- Supports the moving belt of a carton scale between its two drums. The belt's fabric underside slides on it.
- Datum: centre of the belt's underside; x along the belt, y across, z up.
- Belt: 450 wide, 40 m/min, friction up to 0.3.
- Drums: 66 diameter, axes at x ±310, z -33. One can move 5 mm inward.
- Three cross bars, 12 wide, lie below at x 0 and ±170, tops at z -1.5.
- Conveyor side plates: inner faces at y ±234, with holes for M5 screws from outside at x ±85, z -18.
- Load: cartons of 300 N, the smallest 300 x 200.
- It is wiped with damp cloths, and hands reach its edges at belt changes.
- Quantity: 200 a year.

The fabric belt needs a smooth, level face that doesn't rust under damp cloths. Brushed 304 sheet, laser cut and bent, gives that without a coating to wear through.

- **1.5 thick.** On the bars this brings the face level with the drum tops. The ends overhang the last bars by 96 mm. The smallest carton presses with 300 N / (300 x 200) = 0.005 N/mm², which bends the overhang to about 61 MPa.
- **544 long, 460 wide.** The belt has 5 mm to spare each side. With the drum moved fully inward, the bed's end still clears it by more than 4 mm.
- **Ends folded down 15.** The belt runs on over a bend instead of a cut edge, and the fold stiffens the free end.
- **Four side tabs, 100 wide and 28 deep.** They fit between the bars and take clinch nuts, so the screws go in from outside.
- **Outer edges broken 0.2** for hands.

The model, in CadQuery:

```python
"""Slide bed. Top face on z = 0."""

import cadquery as cq

BOTH = (-1, 1)
CLINCH = {4: (5.4, 7.9), 5: (6.4, 8.7)}  # self-clinching nut: hole, body
SHEET_BREAK = 0.2  # brushed off the cut edges that a hand meets, on sheets too large for the tumbler
DRUM_D = 66
DRUM_L = 460
SIDE_Y0 = 234
BED_T, BED_L, BED_LIP = 1.5, 544, 15
BED_TAB_X, BED_TAB_W, BED_TAB_H, BED_SCREW_Z = 85, 100, 28, 15


def folded(plane, length, lip, t, width):
    """A sheet with both ends bent down, its section centred on plane. Inside radii are t."""
    return (
        plane.moveTo(-length / 2, -lip)
        .vLine(lip - 2 * t)
        .tangentArcPoint((2 * t, 2 * t))
        .hLine(length - 4 * t)
        .tangentArcPoint((2 * t, -2 * t))
        .vLine(2 * t - lip)
        .hLine(-t)
        .vLine(lip - 2 * t)
        .tangentArcPoint((-t, t))
        .hLine(4 * t - length)
        .tangentArcPoint((-t, -t))
        .vLine(2 * t - lip)
        .close()
        .extrude(width / 2, both=True)
    )


def break_outline(sheet, t, edge):
    """Breaks a sheet's outline on both skins. Holes stay square, as clinch nuts need them."""
    return (
        sheet.faces("%PLANE")
        .filter(lambda face: 2 * face.Area() < t * sum(side.Length() for side in face.Edges()))
        .edges()
        .filter(lambda side: side.Length() > 1.2 * t)
        .chamfer(edge)
    )


bed = folded(cq.Workplane("XZ"), BED_L, BED_LIP, BED_T, DRUM_L)
for s in BOTH:
    tab_plane = cq.Workplane("YZ", origin=(s * BED_TAB_X, 0, 0))
    bed = bed.union(folded(tab_plane, 2 * SIDE_Y0, BED_TAB_H, BED_T, BED_TAB_W))

screw_holes = (
    cq.Workplane("XZ", origin=(0, SIDE_Y0, 0))
    .pushPoints([(s * BED_TAB_X, BED_SCREW_Z - DRUM_D / 2) for s in BOTH])
    .circle(CLINCH[5][0] / 2)
    .extrude(2 * SIDE_Y0)
)
bed = bed.cut(screw_holes)

result = break_outline(bed, BED_T, SHEET_BREAK)
```
